The back of a small guitar is a flat 4.5 mm softwood panel made of two boards, glued edge to edge along the centre line. When a hand presses on it from outside, with up to 50 N, the joint tends to open on the inside, and dry winter air pulls at it too. Something is wanted to cover and bridge the joint there. Along the centre line, measured from the tail, a buttress ends at 37.3 mm and the foot of the neck begins at 395 mm; both are glued to the same face. The cover must not stiffen the panel noticeably or add real weight. It is glued on before the box is closed and can't be reached afterwards, and 12 are needed a year.

A wooden strip across the joint would act as a small bar and fight the panel's movement, so I take parchment card, 0.5 mm thick. It is a ninth of the panel's thickness and bends with it.

The strip is 20 mm wide, which gives 10 mm of glue on each board. It runs from 38.3 to 394 mm, so it covers the open joint except for 1 mm beside the buttress and 1 mm beside the neck foot. Those gaps matter: if the card slipped under either of them, it would hold the wood off its glue face.

It is a plain rectangle, laser-cut. I don't count on it in the panel's strength; it holds the joint together if the glue starts to let go.

The part in FreeCAD (millimetres):

```python
"""Seam strip."""

import FreeCAD as App
import Part
from FreeCAD import Vector

SIDE = 1.5
SEAM_W, PARCHMENT = 20, 0.5
VENEER = 0.8
TAIL_T = 10
BUTTRESS_L = 25
LINE = 1
FOOT_Y = 395
INSIDE = VENEER + SIDE

a, b = INSIDE + TAIL_T + BUTTRESS_L + LINE, FOOT_Y - LINE

result = Part.makeBox(SEAM_W, b - a, PARCHMENT, Vector(-SEAM_W / 2, a, -PARCHMENT / 2))
Part.show(result)
```
